A sliding tray of workpieces is halted and held at both ends of its travel by rubber-faced magnets on the fixed frame. This part rides on the tray's side rail and is what the magnet meets and holds. The rail is 30 mm wide, with M6 threads 22 mm apart along its middle. The magnet housing is 24 mm high, passes 3 mm above the rail and covers most of its width; the frame starts 2 mm beyond the rail's outer edge. A full tray of 38 kg, pushed by hand at 0.3 m/s, loads the part with an estimated 700 N along the rail. The stops also square the tray, so each must be adjustable by 2 mm. 640 a year.

The magnet must hold it, so it has to be a steel that magnets attract, and S235 is the cheapest. Its height decides whether it works: 9.53 mm plate reaches 6.5 mm up the magnet's face, where 4.76 mm would catch less than 2.

Two slots of 11 x 7 mm along the rail give the 2 mm of setting each way. The screws then hold by friction alone. With 5 kN in each M6 and a friction of 0.15 that is 1.5 kN, twice the blow.

The block is 54 mm long, so that the screw heads stay at least 8 mm behind either end, clear of the magnet. At 28 mm it is 1 mm narrower than the rail on each side and cannot rub on the frame. The part is the same from both ends and both faces, and fits anywhere. It is laser-cut, tumbled and zinc-plated, 8 µm thick. Powder coat would creep under the screw heads, and 0.02 mm of creep takes away all of the 5 kN, since an M6 clamped over 18.5 mm stretches no more than that. The zinc is too thin to give way so far, and hardly weakens the magnet's hold.

CAD program (CadQuery, mm):

```python
"""Tray stop. Zinc-plated, never painted: paint creeps under the screw heads, and the stop holds by friction."""

import cadquery as cq

TRAY_STOP = (54, 28)
FOOT_PLATE = 9.53
SETTING = 2  # each way, in the slots
TRAY_STOP_SCREWS = [(22 / 2, 0), (-22 / 2, 0)]

# For M6 screws; they run along x
setting_slots = (
    cq.Workplane("XY")
    .pushPoints(TRAY_STOP_SCREWS)
    .rect(7 + 2 * SETTING, 7)
    .extrude(FOOT_PLATE)
    .edges("|Z")
    .fillet(3)
)

# of the tray's four stops, the rear two are set on a gauge, and square it
piece = (
    cq.Workplane("XY")
    .rect(*TRAY_STOP)
    .extrude(FOOT_PLATE)
    .edges("|Z")
    .fillet(2)
    .cut(setting_slots)
)

result = piece
```
